Rear end shield of a servo motor: it supports the shaft's floating bearing and carries the encoder and its cover. Heights run from the joint with the housing, positive into the motor.
- Housing bore 121 mm with an O-ring of 1.5 mm cord; outline within 130 mm square, its corners cut back to 44.5 mm from the middle of each side, which leaves room for the motor's M8 mounting bolts; four M6 x 25 cap screws on a 137 circle, at 56°, 146°, 236° and 326° from level, anticlockwise seen from inside the motor, into threads 21 deep.
- Bearing 47 x 14 mm, from +8.5 to -5.5. Its outer ring must slide endways but not creep round when warm. A wave washer behind it needs a 2.2 mm gap and pushes with 90 N.
- A 17 mm shaft neck passes through the middle.
- Encoder bracket: two M3 screws on a 58 circle, level with the axis, on a face at -12.5.
- Cover: gasket face at -9.5, four M4 screws on an 87 circle at 45°, mouth 68.5 mm inside.
- Load 238 N across the bearing. Hosed down. Yearly need 20,000.

A380 die casting forms the pockets and bosses at once; turning then finishes the seats on both sides.

The bearing seat is 47.02 mm, so the outer ring slides. Aluminium outgrows the steel ring when warm, and the ring could then turn, so a groove 2 mm wide takes an O-ring that is squeezed by 0.2 mm. The seat's floor lies 2.2 mm behind the bearing for the wave washer, and a 24 mm bore clears the neck.

The encoder's face is a round boss of 68 mm that stands 3 mm above the gasket face. It also centres the cover, whose mouth is 0.5 mm larger.

Inside the spigot the casting is hollowed to a floor 3.5 mm thick under the gasket face, with four ribs to the bearing boss and local bosses under the blind M3 and M4 threads. The M6 heads sit in open corner seats 3.5 mm deep, which leaves 6 mm under the head and 19 mm of screw in the housing.

The part in build123d (millimetres):

```python
"""Rear shield, built from its joint with the housing at z = 0, positive into the motor.

Constants named ..._Z run from the motor's front mounting face instead, where the joint lies at REAR_Z.
"""

import functools
import math
from build123d import *

FRAME = 130
DRAFT = 1
CORE_DRAFT = 2
CAST_R = 0.6  # in the corners of die castings
STOCK = 0.5  # on die-cast faces that are machined
LEAD_IN = 0.5
PITCH = {3: 0.5, 4: 0.7, 5: 0.8, 6: 1}
CLEARANCE = {3: 3.4, 4: 4.5, 5: 5.5, 6: 6.6}
DRILL_POINT = 140
HOUSING_Z = -18.5
HOUSING_L = 93
LOBE = 44.5  # half width of each side, between the corner reliefs
LOBE_R = 4
RELIEF_FLAT = 4
GROOVES = (23.5, 29, 34.5)  # in the housing's sides only; this shield has none
GROOVE_W, GROOVE_DEPTH, GROOVE_R = 3.9, 3.5, 0.4
TIE_PCD, TIE_ANGLE = 137, 56
TIE_SINK_D = 11
REAR_SEAT_D = 121
SPIGOT_L, SPIGOT_PLAY = 5, 0.04
ORING_GROOVE = (2, 1.2)  # width, depth
SHIELD_WALL = 4
RIB_T = 2.5
POCKET_START = 22  # from the middle of a side
REAR_Z = HOUSING_Z - HOUSING_L
REAR_T, REAR_EDGE_R = 9.5, 1.5
REAR_SINK_D, REAR_SINK = 12, 3.5  # open seats for the tie screws
REAR_BEARING = (20, 47, 14)  # 6204
REAR_BEARING_Z = -103
WAVE_GAP = 2.2
CREEP_GROOVE = (2, 1.3)  # width, depth; its O-ring keeps the floating outer ring from creeping in the warm seat
ENCODER_SEAT_D, ENCODER_SEAT_Z = 68, -124
ENCODER_BORE_D = 24
COVER_PCD = 87
COVER_THREAD = (4, 9, 10.5)
ENCODER_PCD = 58
ENCODER_THREAD = (3, 6, 7)


def polar(radius, angle):
    return radius * math.cos(math.radians(angle)), radius * math.sin(math.radians(angle))


def circle_of(diameter, count, first):
    return [polar(diameter / 2, first + 360 * k / count) for k in range(count)]


def turned_by(point, angle):
    c, s = polar(1, angle)
    return point[0] * c - point[1] * s, point[0] * s + point[1] * c, *point[2:]


def lean(height, angle=DRAFT):
    return height * math.tan(math.radians(angle))


TIE_HOLES = circle_of(TIE_PCD, 4, TIE_ANGLE)
COVER_HOLES = circle_of(COVER_PCD, 4, 45)
ENCODER_HOLES = circle_of(ENCODER_PCD, 2, 0)


def outline(points):
    """A face from corners (x, y) or (x, y, radius)."""
    with BuildSketch() as flat:
        with BuildLine():
            Polyline(*[p[:2] for p in points], close=True)
        make_face()
        for radius in sorted({p[2] for p in points if len(p) > 2 and p[2]}):
            spots = [Vector(p[:2]) for p in points if len(p) > 2 and p[2] == radius]
            fillet([v for v in flat.vertices() if any((Vector(v) - s).length < 1e-6 for s in spots)], radius)
    face = flat.sketch.face()
    return face if face.normal_at().Z > 0 else -face


def profile(points):
    """A half section from corners (r, z) or (r, z, radius), to revolve about Z."""
    return Plane.XZ * outline(points)


def tapped_hole(size, threaded, drilled):
    """The room of a tapped hole that runs down from z = 0."""
    core = (size - PITCH[size]) / 2
    with BuildPart() as hole:
        revolve(profile([(0, 0), (size / 2, 0), (size / 2, -threaded), (core, -threaded), (core, -drilled), (0, -drilled - lean(core, 90 - DRILL_POINT / 2))]), Axis.Z)
    return hole.part


def facing_down(z):
    """A plane at that height whose normal points to -Z; x is kept and y turns over."""
    return Plane((0, 0, z), x_dir=(1, 0, 0), z_dir=(0, 0, -1))


def from_behind(spots, z):
    return [Location((x, y, z), (180, 0, 0)) for x, y in spots]


def frame_corners(grooved=False):
    """The square outline with relieved corners that housing and shields share."""
    half, points = FRAME / 2, []
    for side in range(4):
        row = [(LOBE + RELIEF_FLAT, -LOBE, LOBE_R), (half, -LOBE, LOBE_R)]
        places = (GROOVES[1:] if side == 1 else GROOVES) if grooved else ()
        for y in sorted(s * g for g in places for s in (-1, 1)):
            low, high, floor = y - GROOVE_W / 2, y + GROOVE_W / 2, half - GROOVE_DEPTH
            row += [(half, low, GROOVE_R), (floor, low, GROOVE_R), (floor, high, GROOVE_R), (half, high, GROOVE_R)]
        row += [(half, LOBE, LOBE_R), (LOBE + RELIEF_FLAT, LOBE, LOBE_R)]
        points += [turned_by(p, 90 * side) for p in row]
    return points


def spigot(seat_d, face, way):
    """A shield's spigot with its O-ring groove, from its tip to the joint face, as (r, z)."""
    r, (wide, deep) = (seat_d - SPIGOT_PLAY) / 2, ORING_GROOVE
    near, far = face + way * (SPIGOT_L - wide) / 2, face + way * (SPIGOT_L + wide) / 2
    tip = face + way * SPIGOT_L
    return [(r - LEAD_IN, tip), (r, tip - way * LEAD_IN), (r, far), (seat_d / 2 - deep, far), (seat_d / 2 - deep, near), (r, near), (r, face)]


def core(mouth, depth, draft):
    """A pocket's room, with draft and a rounded floor."""
    with BuildPart() as room:
        extrude(mouth, amount=depth, taper=draft)
        fillet(room.edges().group_by(Axis.Z)[-1 if depth > 0 else 0], CAST_R)
    return room.part


def lobe_pockets(seat_d):
    """Cored pockets between a shield's spigot and its sides, which keep the walls even."""
    edge, inner = FRAME / 2 - SHIELD_WALL + 0.2, seat_d / 2 + 0.8
    pockets = []
    for side, end in ((1, LOBE - 2), (-1, polar(TIE_PCD / 2, TIE_ANGLE)[0] - TIE_SINK_D / 2 - 1.5)):
        touch = (POCKET_START + end) / 2  # the inner wall is a tangent to the spigot's root
        start_x, end_x = ((inner**2 - y * touch) / math.sqrt(inner**2 - touch**2) for y in (POCKET_START, end))
        pockets.append([(edge, side * POCKET_START, 1.2), (edge, side * end, 2), (end_x, side * end, 1.5), (start_x, side * POCKET_START, 1.2)][::side])
    return [outline([turned_by(p, 90 * k) for p in pocket]) for k in range(4) for pocket in pockets]


@functools.cache
def rear_casting():
    """The rear shield as it leaves the die, which parts at the joint face; z = 0 is that face."""
    tip, room, floor = SPIGOT_L + STOCK, REAR_SEAT_D / 2 - 3, SHIELD_WALL - 0.5 - REAR_T
    boss_end, boss_r = REAR_BEARING_Z - REAR_Z + STOCK, REAR_BEARING[1] / 2 + SHIELD_WALL
    seat, pocket, back = REAR_BEARING[1] / 2 - STOCK, rear_bearing_seat()[2][1] + STOCK, ENCODER_SEAT_Z - REAR_Z - STOCK
    with BuildPart() as casting:
        extrude(facing_down(STOCK) * outline(frame_corners()), amount=REAR_T + STOCK, taper=DRAFT)
        fillet(casting.edges().group_by(Axis.Z)[0], REAR_EDGE_R)
        with BuildSketch(Plane.XY.offset(-REAR_T)):
            with PolarLocations(0, 4):
                with Locations(Vector(TIE_HOLES[0]) + (REAR_SINK_D / 2, REAR_SINK_D / 2)):
                    RectangleRounded(2 * REAR_SINK_D, 2 * REAR_SINK_D, REAR_SINK_D / 2 - 0.5)
        extrude(amount=REAR_SINK, taper=CORE_DRAFT + 3, mode=Mode.SUBTRACT)
        revolve(profile([(0, 0), (REAR_SEAT_D / 2 + STOCK + 0.2, 0), (REAR_SEAT_D / 2 + STOCK, tip), (0, tip)]), Axis.Z)
        revolve(profile([(0, -REAR_T), (ENCODER_SEAT_D / 2 + STOCK + 0.2, -REAR_T), (ENCODER_SEAT_D / 2 + STOCK, back), (0, back)]), Axis.Z)
        revolve(profile([(0, floor), (boss_r + 0.6, floor), (boss_r, boss_end), (0, boss_end)]), Axis.Z)
        revolve(profile([(room, tip), (room - 0.6, floor, 1.5), (boss_r + 0.6, floor, 1.5), (boss_r + 0.6 * (boss_end - tip) / (boss_end - floor), tip)]), Axis.Z, mode=Mode.SUBTRACT)
        bare = casting.part
        with Locations(*[(x, y, floor - 1) for x, y in COVER_HOLES]):
            cover_bosses = Cone(4.6, 4.2, 10, align=(Align.CENTER, Align.CENTER, Align.MIN))
        with Locations(*[(x, y, floor - 1) for x, y in ENCODER_HOLES]):
            encoder_bosses = Cone(3.8, 3.6, 6, align=(Align.CENTER, Align.CENTER, Align.MIN))
        with BuildSketch(Plane.XY.offset(floor - 1)):
            with PolarLocations((boss_r + room) / 2, 4, start_angle=45):
                Rectangle(room - boss_r + 1, RIB_T + 0.4)  # ribs from the boss to the wall
        ribs = extrude(amount=7, taper=CORE_DRAFT)
        fillet(new_edges(bare, cover_bosses, encoder_bosses, ribs, combined=casting.part), CAST_R)
        revolve(profile([(0, boss_end), (seat, boss_end), (seat - 0.5, pocket, 0.8), (ENCODER_BORE_D / 2 - STOCK, pocket), (ENCODER_BORE_D / 2 - STOCK - 0.4, back), (0, back)]), Axis.Z, mode=Mode.SUBTRACT)
        with BuildSketch(Plane.XY.offset(STOCK)):
            with Locations(*TIE_HOLES):
                Circle(CLEARANCE[6] / 2 - 0.2)
        extrude(amount=-REAR_T - STOCK, taper=CORE_DRAFT + 1, mode=Mode.SUBTRACT)
        with Locations((0, 0, STOCK)):
            add([core(pocket, floor - STOCK, CORE_DRAFT + 2) for pocket in lobe_pockets(REAR_SEAT_D)], mode=Mode.SUBTRACT)
    return casting.part


def rear_bearing_seat():
    end, seat, bore = REAR_BEARING_Z - REAR_Z, REAR_BEARING[1] / 2 + 0.01, ENCODER_BORE_D / 2  # H7: the outer ring slides
    floor = end - REAR_BEARING[2] - WAVE_GAP
    return [(seat + LEAD_IN, end), (seat, end - LEAD_IN), (seat, floor), (bore, floor), (bore, ENCODER_SEAT_Z - REAR_Z)]


CREEP_RING_Z = REAR_BEARING_Z - REAR_BEARING[2] / 2
CREEP_GROOVE_D = REAR_BEARING[1] + 2 * CREEP_GROOVE[1]


def encoder_seat():
    z, r = ENCODER_SEAT_Z - REAR_Z, ENCODER_SEAT_D / 2
    return [(r - LEAD_IN, z), (r, z + LEAD_IN), (r, -REAR_T)]


boss_end, back = REAR_BEARING_Z - REAR_Z, ENCODER_SEAT_Z - REAR_Z
with BuildPart() as shield:
    add(rear_casting())
    revolve(profile([(0, boss_end + 1), (0, boss_end), (50, boss_end), (50, SPIGOT_L), *spigot(REAR_SEAT_D, 0, 1), (FRAME, 0), (FRAME, boss_end + 1)]), Axis.Z, mode=Mode.SUBTRACT)
    revolve(profile([(0, back - 1), (0, back), *encoder_seat(), (40, -REAR_T), (40, back - 1)]), Axis.Z, mode=Mode.SUBTRACT)
    revolve(profile([(0, boss_end), *rear_bearing_seat(), (0, back)]), Axis.Z, mode=Mode.SUBTRACT)
    with Locations((0, 0, CREEP_RING_Z - REAR_Z)):
        Cylinder(CREEP_GROOVE_D / 2, CREEP_GROOVE[0], mode=Mode.SUBTRACT)
    with Locations(*TIE_HOLES):
        Hole(CLEARANCE[6] / 2)
    with Locations(*from_behind(COVER_HOLES, -REAR_T)):
        add(tapped_hole(*COVER_THREAD), mode=Mode.SUBTRACT)
    with Locations(*from_behind(ENCODER_HOLES, back)):
        add(tapped_hole(*ENCODER_THREAD), mode=Mode.SUBTRACT)

result = shield.part
```
